- Job: the upright at the front of a slide loader's turning unit. It carries a circuit board and the front of a sheet-metal box.
- Datum: on the bearing housing's front face, straight ahead of the turning axis and 0.5 right of the face's middle, at its underside. x to the right, y rearward, z up.
- Housing: face 26 high, with M3 threads at x ±14, z 18.
- Board: 62 x 40, upright behind the frame on 3 mm spacers; M2.5 screws at x ±16.5, z 49.5 and 104.5.
- Box: inside of its right wall at x 22, open on the left, where it ends at x -22; its top resting at z 116. Its front is screwed with M3 at (x, z) -15, 79 and 9, 4, its top with M3 at x -15.5, y -3.
- Load: 20 N from a hand at the top.
- It rides on the arm, so keep it light. 25 a year, indoors.

The frame needs threads in its face and in its top edge. That rules out thin sheet, so I mill a plain plate of 6061, 42 x 116 x 6 mm. The 6 mm leaves 1.5 mm of metal on each side of the M3 thread in the top edge, and gives the board and box screws full threads.

Only the lowest 26 mm bear on the housing. A 20 N push at the top bends the plate just above it: 20 x 90 / (42 x 6² / 6) = 7 MPa. The same push levers over the housing's upper edge, 8 mm above the screws. They take 20 x 90 / 8 = 225 N, or 113 N each, which an M3 carries easily.

Those two screws are countersunk, because the box's front lies flat on the frame. The width leaves 1 mm to the box's right wall, and ends 1 mm short of its open left edge.

The part in CadQuery (millimetres):

```python
"""Box frame. The origin lies on the turning axis, 21 behind the brief's datum: the housing's front face is at y = -21."""

import cadquery as cq


def mid(width, centre=0):
    return centre - width / 2, centre + width / 2


PITCH = {2: 0.4, 2.5: 0.45, 3: 0.5, 4: 0.7, 5: 0.8, 6: 1, 8: 1.25}
CORE = {2: 1.6, 2.5: 2.05, 3: 2.5, 4: 3.3, 5: 4.2, 6: 5, 8: 6.8}
CLEAR = {2: 2.4, 2.5: 2.9, 3: 3.4, 4: 4.5, 5: 5.5, 6: 6.6, 8: 9}
SUNK_HEAD = 2.24
NODE_HOLES = [(x, z) for x in mid(33) for z in mid(55, 77)]
CASE_Y = (-21, 39)
FRAME_W, FRAME_T, FRAME_H = 42, 6, 116
FRAME_Y = CASE_Y[0] - FRAME_T
FRAME_FIX = [(x, 18) for x in mid(28)]
BOX_FRONT_SCREWS = [(-15, 79), (9, 4)]
BOX_TOP_SCREW = (-15.5, FRAME_Y + FRAME_T / 2)

front = cq.Workplane("XZ", origin=(0, FRAME_Y, 0))
top = cq.Workplane("XY", origin=(0, 0, FRAME_H))

result = (
    cq.Workplane("XY", origin=(0, FRAME_Y + FRAME_T / 2, 0))
    .box(FRAME_W, FRAME_T, FRAME_H, centered=(True, True, False))
    .copyWorkplane(front)
    .pushPoints(FRAME_FIX)
    .cskHole(CLEAR[3], SUNK_HEAD * 3, 90)
    .copyWorkplane(front)
    .pushPoints(BOX_FRONT_SCREWS)
    .hole(3)
    .copyWorkplane(front)
    .pushPoints(NODE_HOLES)
    .hole(2.5)
    .copyWorkplane(top)
    .pushPoints([BOX_TOP_SCREW])
    .hole(3, 6)
    .copyWorkplane(top)
    .pushPoints([BOX_TOP_SCREW])
    .hole(CORE[3], 6 + 2.5 * PITCH[3])
)
```
